A puller's screw would score a plain shaft end, so a removable tip goes between them and stands still while the screw turns. Heights are from the screw's lower end, positive upward.

- The screw's end is 11.8 mm in diameter up to 24 mm, then M16. The tip should cover the start of the thread.
- A 9 mm ball, centred at +1.2 mm, is fixed in the screw and passes on the thrust of 45 kN.
- A DIN 7993 B12 wire ring (1 mm wire, 13 mm outside when seated) lies at +13 mm in a screw groove deep enough to take all of it.
- The flat thrust face lies at −33 mm.
- It must enter 25 mm bores.
- It goes on and off by hand, without tools, and must not drop off.
- Used greasy; 6,000 a year.

Everything here is round, so the tip is turned from 42CrMo4 bar, then hardened and blackened. At 22 mm in diameter it enters the bores asked for. Its flat face, 20.8 mm inside the chamfer, presses on the shaft with 45,000 / 340 = 132 MPa.

It is 62 mm long: 33 mm below the screw's end, 24 mm over the plain part and 5 mm over the thread. The 12 mm bore ends in the drill's own 118° cone, which centres the ball. About 29 mm of solid steel lies below.

The ring decides the rest. A 4 mm cone between the 16.5 mm mouth and the bore squeezes it shut as the tip is pushed on, and it springs out into a 13.1 mm groove. The groove's flank toward the mouth slopes at 20°, so a firm pull closes the ring again. I estimate 45 N, to be tested.

CAD program (FreeCAD, mm):

```python
"""Sleeve tip. The origin lies in the mouth."""

from math import radians, sin, tan

import FreeCAD as App
import Part
from FreeCAD import Vector

PILOT_L = 24
BALL_D = 9
BALL_SUNK = 1.2
DRILL_ANGLE = 118  # the ball bears in two drill cones, packed with MoS2 grease
RING_UP = 13
GROOVE_W = 1.5
SLEEVE_D, SLEEVE_L, SLEEVE_EDGE = 22, 62, 0.6
MOUTH_D, MOUTH_L, COVER = 16.5, 7, 5  # the mouth covers the end of the thread
LEAD_IN_L = 4  # a cone from mouth to bore catches and closes the ring, however it lies in its groove
RELEASE_L = 1.5  # a 20 degree flank of the groove closes it again under a pull of 45 N
BORE_D, RING_SEAT_D = 12, 13.1
BALL_TO_APEX = BALL_D / 2 / sin(radians(DRILL_ANGLE / 2))
BALL_DEPTH = COVER + PILOT_L - BALL_SUNK  # ball and ring, from the mouth of the sleeve
RING_DEPTH = COVER + PILOT_L - RING_UP


def drilled(diameter, depth):
    """A blind hole down from z = 0, so deep at the drill's point."""
    point = diameter / 2 / tan(radians(DRILL_ANGLE / 2))
    hole = Part.makeCylinder(diameter / 2, depth - point, Vector(0, 0, point - depth))
    return hole.fuse(Part.makeCone(0, diameter / 2, point, Vector(0, 0, -depth)))


# mouth, lead-in and ring groove
top, bottom = -RING_DEPTH + GROOVE_W / 2, -RING_DEPTH - GROOVE_W / 2
mouth = [
    Part.makeCylinder(MOUTH_D / 2, MOUTH_L, Vector(0, 0, -MOUTH_L)),
    Part.makeCone(BORE_D / 2, MOUTH_D / 2, LEAD_IN_L, Vector(0, 0, -MOUTH_L - LEAD_IN_L)),
    Part.makeCone(RING_SEAT_D / 2, BORE_D / 2, RELEASE_L, Vector(0, 0, top)),
    Part.makeCylinder(RING_SEAT_D / 2, GROOVE_W, Vector(0, 0, bottom)),
]

result = Part.makeCylinder(SLEEVE_D / 2, SLEEVE_L, Vector(0, 0, -SLEEVE_L))
rims = [edge for edge in result.Edges if isinstance(edge.Curve, Part.Circle)]
result = result.makeChamfer(SLEEVE_EDGE, rims)
result = result.cut(drilled(BORE_D, BALL_DEPTH + BALL_TO_APEX))
for tool in mouth:
    result = result.cut(tool)
result = result.removeSplitter()

Part.show(result)
```
